- Carries one station's two sprung fingers, which grip a tool holder by its flange, under the turning disc of a tool magazine.
- Datum: the fingers' pivot, an upright 8 mm pin with an M8 nut below. The holder's axis is 85 mm outboard.
- Disc: flat underside, a hole for the pin, and a blind hole 8 mm across and 3.5 deep, 41 outboard.
- Fingers: 16 mm high, with 0.1 play above and below, on a 12 mm bush. Closed on a holder, their inner faces stand 14.04 off centre; stop them 0.05 degrees further in. Their tails, 6 off centre, stop at 3.2 degrees open.
- The fingers' spring begins 26.5 inboard.
- Holder key: foot 17.9 wide, back face 46 outboard, M4 screw 13.2 below the disc.
- Load: 8 kg tool. Chips and coolant.
- One nut must free the station.
- 3,200 a year.

The tool hangs 85 mm outboard of a single pin, so the base needs a heel that bears on the disc. At 22 mm inboard the pin takes 78 x 107 / 22 = 380 N. The sole is 6 mm thick. Across the pin hole 20 mm of its width remain, and the stress there is 78 x 85 / (20 x 6² / 6) = 55 N/mm².

An outboard block, 28 wide and 16.2 high, gives the fingers their height and play. Its sides are the closed stops: 0.04 mm of gap at 50 mm lets the holder move only 0.07 mm at 85. The heel, 9.6 wide, stops the tails. Wings 44 mm across carry the fingers from below.

A 7.96 mm peg on the block keeps the base from turning about the pin. An 18 mm slot, 4 deep, holds the key's foot square.

I cast it in 42CrMo4 by lost wax, as 3,200 a year carry the tooling. Seat, stops, peg and pivot hole are milled in one set-up, because the 0.04 mm gap depends on them.

The model, in FreeCAD:

```python
"""Gripper base."""

from math import cos, radians, sin, tan

import FreeCAD as App
import Part
from FreeCAD import Vector

PITCH = {2.5: 0.45, 3: 0.5, 4: 0.7, 5: 0.8, 6: 1, 8: 1.25, 10: 1.5, 12: 1.75, 16: 2}
SLIP = 0.02
DISC_Z = 349
PIVOT_PIN = 8
FINGER_T = 16
FINGER_PLAY = 0.1
FINGER_Z = DISC_Z - FINGER_PLAY - FINGER_T
FINGER_OPEN = 3.2
TAIL_EDGE = 6
SEAT_T, SEAT_W, SEAT_END, SEAT_BLOCK_L, HEEL_X, HEEL_L = 6, 28, 50, 19, -22, 7
SEAT_PEG, SEAT_PEG_D, SEAT_PEG_H = 41, 8, 3
SEAT_TAIL, SEAT_CORNER, WING_L, WING_SPAN = -24, 3, 33, 44
TOOL_KEY_Z = 3
KEY_SLOT_W = 18
KEY_SLOT_DEPTH = 4
KEY_THREAD_L = 10
SEAT_Z = FINGER_Z - FINGER_PLAY
SEAT_H = DISC_Z - SEAT_Z
X = Vector(1, 0, 0)
Z = Vector(0, 0, 1)


def bore(d, depth, point, way):
    return Part.makeCylinder(d / 2, depth, point, way)


def drill(d, depth, point, way):
    """A blind hole that ends in the drill's point."""
    tip = Part.makeCone(d / 2, 0, d / 2 / tan(radians(59)), point + way * depth, way)
    return bore(d, depth, point, way).fuse(tip)


def tap(d, depth, point, way):
    pitch = PITCH[d]
    core = drill(round(d - pitch + 0.01, 1), depth + 3 * pitch, point, way)
    return bore(d, depth, point, way).fuse(core)


KEY_SEAT = Vector(SEAT_END - KEY_SLOT_DEPTH, 0, TOOL_KEY_Z)

heel = (TAIL_EDGE + HEEL_X * sin(radians(FINGER_OPEN))) / cos(radians(FINGER_OPEN))

wing_x = SEAT_END - WING_L
outline = [
    Vector(SEAT_TAIL, -SEAT_W / 2, -SEAT_T),
    Vector(wing_x, -SEAT_W / 2, -SEAT_T),
    Vector(wing_x, -WING_SPAN / 2, -SEAT_T),  # the fingers ride on these wings
    Vector(SEAT_END, -WING_SPAN / 2, -SEAT_T),
    Vector(SEAT_END, WING_SPAN / 2, -SEAT_T),
    Vector(wing_x, WING_SPAN / 2, -SEAT_T),
    Vector(wing_x, SEAT_W / 2, -SEAT_T),
    Vector(SEAT_TAIL, SEAT_W / 2, -SEAT_T),
]
sole = Part.Face(Part.makePolygon(outline + outline[:1])).extrude(Z * SEAT_T)
sole = sole.makeFillet(SEAT_CORNER, [e for e in sole.Edges if e.BoundBox.ZLength > SEAT_T / 2])

# empty fingers close on this block
block = Part.makeBox(SEAT_BLOCK_L, SEAT_W, SEAT_H, Vector(SEAT_END - SEAT_BLOCK_L, -SEAT_W / 2, 0))
# they open as far as the heel, which bears on the disc against the tool's weight
stop = Part.makeBox(HEEL_L, 2 * heel, SEAT_H, Vector(HEEL_X, -heel, 0))

peg = Part.makeCylinder((SEAT_PEG_D - 2 * SLIP) / 2, SEAT_PEG_H, Vector(SEAT_PEG, 0, SEAT_H))
peg = peg.makeChamfer(0.4, [e for e in peg.Edges if e.CenterOfMass.z > SEAT_H + SEAT_PEG_H - 0.1])

base = sole.multiFuse([block, stop, peg]).removeSplitter()

key_slot = Part.makeBox(
    KEY_SLOT_DEPTH, KEY_SLOT_W, 2 * SEAT_H, KEY_SEAT - Vector(0, KEY_SLOT_W / 2, SEAT_H)
)
base = base.cut(key_slot)
base = base.cut(tap(4, KEY_THREAD_L, KEY_SEAT, -X))
base = base.cut(bore(PIVOT_PIN, SEAT_T, Vector(0, 0, 0), -Z))

result = base.removeSplitter()
Part.show(result)
```
